Background: a servo rotor carries sixteen surface magnets in two rows of eight on a core 50 mm long. The rows must be offset by 7.5° to even out the torque.

What the piece must do:
- Build the core from 100 pieces, 50 to a row, with one set of tooling for both rows.
- Grip a shaft of 36.07 h7 and key into its way, 5 mm wide and 1.9 mm deep below a 36 mm circle. Both rows use the same way.
- Seat magnets with an inner radius of 33 mm that span 43° each, and locate them for bonding.
- Carry 14.3 N m at peak, up to 3,000 rpm.
- Keep losses low: twelve stator slots ripple the field at 600 Hz at top speed.

A year's motors take 1.2 million pieces.

One piece can serve both rows if turning it over changes the magnets' angle. The ring of eight locating ribs is therefore turned 3.75° from the tang, half the offset. Flipped, it is turned 3.75° the other way, and the rows differ by 7.5°.

The ribs are 1 mm wide and 0.8 mm high. They fit the 2° left between magnets, about 1.15 mm at this radius.

The 600 Hz ripple asks for thin resistive sheet, so the piece is stamped from 0.5 mm M400-50A in a progressive die. The bore is 36 mm ±0.035, which always leaves interference on the shaft. The tang, 4.9 mm wide and 1.6 mm high, clears the floor of the way by 0.3 mm. Even if it carried all the torque, 14.3 N m / 18 mm = 794 N, each sheet would take 8 N.

The model, in CadQuery:

```python
"""Rotor lamination. The ribs stand half the rows' offset from the tang, so the rear row is the same piece turned over"""

import cadquery as cq

LAMINATION_T = 0.5
POLES = 8
ROW_OFFSET = 7.5
ROTOR_D = 66
ROTOR_BORE = 36
POLE_RIB_W = 1
POLE_RIB_H = 0.8
TANG_W = 5
TANG_H = 1.6

rib = (
    cq.Workplane("XY")
    .box(2 * POLE_RIB_H, POLE_RIB_W, LAMINATION_T, centered=(True, True, False))
    .edges("|Z")
    .fillet(0.25)
)
ribs = (
    cq.Workplane("XY")
    .polarArray(ROTOR_D / 2, ROW_OFFSET / 2, 360, POLES)
    .eachpoint(lambda loc: rib.val().moved(loc), combine=True)
)
tang = (
    cq.Workplane("XY")
    .box(TANG_W - 0.1, 2 * TANG_H, LAMINATION_T, centered=(True, True, False))
    .edges("|Z")
    .fillet(0.4)
    .translate((0, ROTOR_BORE / 2, 0))
)

result = (
    cq.Workplane("XY")
    .circle(ROTOR_D / 2)
    .circle(ROTOR_BORE / 2)
    .extrude(LAMINATION_T)
    .union(ribs)
    .union(tang)
)
```
